- What it does: screws to one side of a small flight camera and turns with it in a silicone damper, giving 0 to 40° of upward tilt with a stop at each end.
- Datum: the tilt axis.
- Camera side: one M2 screw on the axis, or two at 3.5 mm above and below it with the camera level.
- Damper: a round seat of 11.6 mm bore that must be stretched slightly to grip, 2 mm deep, with a lip that overhangs the rim by 0.5 mm at 45°.
- Two pockets open off the seat, fore and aft. Each is an arc 3.4 mm wide on a 6.7 mm radius, its end centres 20° above and below the horizontal.
- Set by hand, held by friction, in constant vibration.
- 1,200 a year.

The plate needs a round rim for friction and something to hit the stops. A 12 mm disc stretches the seat by 0.2 mm a side. Two lugs, 3.4 mm wide and 16.8 mm across their rounded ends, fill the pockets' width and meet their ends.

The pockets lie evenly about the horizontal but the tilt starts at level, so the lugs are set 20° off the line of the camera. They start at one end and reach the other after 40°.

Three 2.2 mm holes, 3.5 mm apart, serve both screw patterns. The screws clamp hard plate to camera, with no silicone under their heads to creep.

Phenolic laminate, 2 mm thick, fills the seat's depth and is light. It is routed from sheet, with 0.5 mm chamfers on both faces, so the damper's lip hooks over the rim whichever face is against the camera. One plate thus serves both sides of the camera, turned over for the other side. With the camera level, the forward lug must point 20° down. With two screws, only one face on each side gives that; the wrong way round, the stops let the camera tilt down instead of up. With one screw either face will do, but the lug must be held at that angle while the screw is tightened.

CAD program (build123d, mm):

```python
"""Side plate. Screwed hard to the flight camera's side, it turns with it in the damper; its two lugs are the stops"""

import math
from build123d import *

SIDE_PLATE_T = 2
M2_CLEAR = 2.2
WINDOW_R = 1.1
CAMERA_SCREW_PITCH, CAMERA_TILT = 7, 40  # one M2 a side on the axis, or two, one above the other when the camera looks ahead
SIDE_PLATE_HUB_D, SIDE_PLATE_SPAN, SIDE_PLATE_W, SIDE_PLATE_CHAMFER = 12, 16.8, 3.4, 0.5

with BuildPart() as plate:
    with BuildSketch() as disc:
        Circle(SIDE_PLATE_HUB_D / 2)
        SlotOverall(SIDE_PLATE_SPAN, SIDE_PLATE_W, rotation=CAMERA_TILT / 2)
        fillet([v for v in disc.vertices() if abs(math.hypot(v.X, v.Y) - SIDE_PLATE_HUB_D / 2) < 0.01 and abs(v.Y) > 0.01], WINDOW_R)
    extrude(amount=SIDE_PLATE_T / 2, both=True)
    chamfer(plate.edges().group_by(Axis.Z)[0] + plate.edges().group_by(Axis.Z)[-1], SIDE_PLATE_CHAMFER)
    with GridLocations(0, CAMERA_SCREW_PITCH / 2, 1, 3):
        Hole(M2_CLEAR / 2)

result = plate.part
```
